This arm carries a toy loader's bucket; 200,000 a year, indoors.

Datum: its pivot, arm raised; x rearward, z up, y from the middle; angles anticlockwise from +x.
- Pivot: fixed 3 mm steel pin, in a slot 26.1 mm wide.
- Bucket pivot: (-58.3, 13), between ears 25.4 mm apart. Two pins enter: 5.6 mm journals to y = ±9, then split 4.5 mm shanks with 5.3 mm barbs, shoulders at ±2.4.
- It swings down 48°. Hold it at both ends and halfway: a plunger 24 mm wide, nose radius 1, presses up with 17 N, centred at z = -8.4.
- Stops: up, a face at x = 5, below z = -9.2, y = ±7 to ±13. Down, in axes turned with the arm, a seat from (-46.7, 11.7) to (-40, 14); the body's edge is then at (-29.7, 10.9).
- The bucket tips 85° in four equal holds: a 14 mm plunger, same nose, 12 N, centred 5.7 mm out, starting at 139°. Its ledge ends there at 284°, 5.4 to 8.4 mm out.
- Load: 0.5 N, 99 mm out.

A straight bar won't do. With the arm down, the body's edge stands 4 mm above the line between the pivots, so the arm is cranked and its underside passes over that edge.

I mould it in ABS as a channel, 25 mm wide, open below. Its sides are about 1.4 mm thick under the sunk panels and over 3 mm at hub and nose, where notches and stops are loaded.

The hub has three notches, 24° apart, with flanks at 55° to their middle line. Without friction they hold 17 x 8.4 / tan 55° = 100 N mm, against 50 from the load. Four notches in the nose, with 45° flanks, hold the bucket.

A heel behind the hub meets the face at x = 5 and ends the way up. The underside lands on the seat. A spur under the nose meets the bucket's ledge.

The nose is bored 5.7 mm for the journals and 4.75 mm for the shanks, with a hollow in the middle where the barbs spring open.

The part in CadQuery (millimetres):

```python
"""Arm."""

from math import acos, atan2, cos, degrees, dist, radians, sin, tan
import cadquery as cq


def polar(r, angle, centre=(0, 0)):
    return centre[0] + r * cos(radians(angle)), centre[1] + r * sin(radians(angle))


def bearing(a, b):
    return degrees(atan2(b[1] - a[1], b[0] - a[0]))


DRAFT = 0.6
BEVEL = 40
ARM_W = 12.5
ARM_SWING = 48
ARM_PIN_D = 3
HUB_R, WRIST_R, WRIST, ELBOW, CROOK = 8.3, 5.2, (-58.3, 13), (-30.5, 34.5), (-32.9, 16.6)
ARM_PANEL = [(-23.5, 34), (-32.2, 19.3), (-48.9, 14.8), (-54, 23), (-35, 36)]
ARM_DRAW = bearing((0, 0), WRIST) + 90  # the way the channel opens
CHANNEL = [(6.6, -45), (6.1, 2.6), (3, 5.2), (-35, 23.2), (-38.5, 23.2), (-54.6, 8.9), (-55.2, -45)]  # its hollow, drawn upright
HEEL = [(5, -4), (5, -11.6), (7.2, -10.4), (8.5, -8.7), (9, -6.5), (8.1, -1)]  # its front ends the way up, and pushes the pin sideways in its lugs
BUCKET_TILT = -41
BUCKET_SWING = 85
BUCKET_CLICKS = 4  # the last is for dumping: as the arm comes down, the bumper turns the bucket back to the third
EAR_R = 7.1
PIVOT_D = 5.6
SHANK_D, BARB_D, BARB_Y, PIN_STEP_Y = 4.5, 5.3, 2.4, 9  # the pivot pins snap into the arm's nose
TIP_STOP = 240  # the ledge's angle about the wrist with the bucket level; tipped, it meets the arm's spur at 240 - 41 + 85 = 284
ARM_NOTCH = 1.1
ARM_FLANK = 55
BUCKET_NOTCH = 0.95
BUCKET_FLANK = 45


def plan_of(half):
    return half + [(x, -y) for x, y in reversed(half)]


def along(a, b, t):
    return a[0] + t * (b[0] - a[0]), a[1] + t * (b[1] - a[1])


def tangent(centre, r, point, way):
    return polar(r, bearing(centre, point) + way * degrees(acos(r / dist(centre, point))), centre)


def side(y=0):
    """A workplane in (x, z) at y; it extrudes toward -y."""
    return cq.Workplane("XZ", origin=(0, y, 0))


def arm_blank():
    """One half of the arm, as two drafted limbs that overlap between elbow and crook."""
    hub_over, wrist_over = tangent((0, 0), HUB_R, ELBOW, -1), tangent(WRIST, WRIST_R, ELBOW, 1)
    wrist_under, hub_under = tangent(WRIST, WRIST_R, CROOK, -1), tangent((0, 0), HUB_R, CROOK, 1)

    # the elbow is rounded with a radius of 9
    to_hub, to_wrist = bearing(ELBOW, hub_over), bearing(ELBOW, wrist_over)
    setback = 9 / tan(radians(to_hub - to_wrist) / 2)

    upper = (
        side()
        .moveTo(*hub_under)
        .threePointArc(polar(HUB_R, -40), hub_over)
        .lineTo(*polar(setback, to_hub, ELBOW))
        .tangentArcPoint(polar(setback, to_wrist, ELBOW), relative=False)
        .lineTo(*along(wrist_over, ELBOW, 0.6))
        .lineTo(*along(hub_under, CROOK, 1.2))
        .close()
        .extrude(ARM_W, taper=DRAFT)
    )
    fore = (
        side()
        .moveTo(*wrist_over)
        .threePointArc(polar(WRIST_R, 200, WRIST), wrist_under)
        .lineTo(*along(wrist_under, CROOK, 1.2))
        .lineTo(*along(wrist_over, ELBOW, 0.75))
        .close()
        .extrude(ARM_W, taper=DRAFT)
    )
    return upper.union(fore).faces("<Y").edges().chamfer(0.5)


def arm_channel():
    """The hollow under the arm's back; it is drawn square to the line of the two pivots."""
    tilt = ARM_DRAW - 270
    floor = cq.Workplane("XY", origin=(0, 0, -45))

    # thicker walls at notches and stops
    narrow = floor.center(-25, 0).rect(90, 2 * (ARM_W - 2.8)).extrude(75, taper=DRAFT)
    middle = [(x, ARM_W - wall) for x, wall in ((-54, 4.2), (-46, 1.4), (-14, 1.4), (-6, 4.2))]
    wide = floor.polyline(plan_of(middle)).close().extrude(75, taper=DRAFT)
    hollow = narrow.union(wide).intersect(side().polyline(CHANNEL).close().extrude(50, both=True))

    nose, r = -dist((0, 0), WRIST), BARB_D / 2 + 0.1
    barbs = [(nose - r - 0.5, -45), (nose - r, 1.1), (nose - 1.1, r), (-50, r), (-50, -45)]  # room for the pivot pins' barbs
    room = (
        floor.center(-55, 0)
        .rect(30, 2 * (BARB_Y + 0.6))
        .extrude(75, taper=DRAFT)
        .intersect(side().polyline(barbs).close().extrude(50, both=True))
    )
    return hollow.union(room).rotate((0, 0, 0), (0, 1, 0), -tilt)


def make_arm():
    arm = arm_blank()
    spur = [polar(r, TIP_STOP + BUCKET_TILT + BUCKET_SWING + a, WRIST) for r, a in ((4, 0), (EAR_R, 0), (EAR_R, 16), (6, 68))]
    for outline in (HEEL, spur):
        arm = arm.union(side().polyline(outline).close().extrude(ARM_W - 0.6, taper=DRAFT))

    # the other half is cut from its outer face inward
    arm = arm.mirror("XZ")
    arm = arm.cut(side(ARM_W).polyline(ARM_PANEL).close().extrude(0.55, taper=BEVEL))
    arm = arm.cut(
        side(ARM_W).pushPoints([WRIST]).circle((PIVOT_D + 0.1) / 2).extrude(ARM_W - PIN_STEP_Y + 0.2, taper=DRAFT)
    )
    arm = arm.cut(side(PIN_STEP_Y).pushPoints([WRIST]).circle((SHANK_D + 0.25) / 2).extrude(PIN_STEP_Y, taper=DRAFT))

    notches = [((0, 0), HUB_R - ARM_NOTCH - 0.04, 270 - k * ARM_SWING / 2, ARM_FLANK) for k in range(3)]
    notches += [(WRIST, WRIST_R - BUCKET_NOTCH - 0.15, 180 + BUCKET_TILT + k * BUCKET_SWING / (BUCKET_CLICKS - 1), BUCKET_FLANK) for k in range(BUCKET_CLICKS)]
    for centre, r, way, flank in notches:
        foot = polar(r, way, centre)
        notch = [foot, polar(2.6, way - flank, foot), polar(2.6, way + flank, foot)]
        arm = arm.cut(side(ARM_W).polyline(notch).close().extrude(ARM_W, taper=DRAFT))

    arm = arm.mirror("XZ", union=True)
    arm = arm.cut(arm_channel())
    return arm.cut(side().circle((ARM_PIN_D + 0.2) / 2).extrude(ARM_W, both=True))


result = make_arm()
```
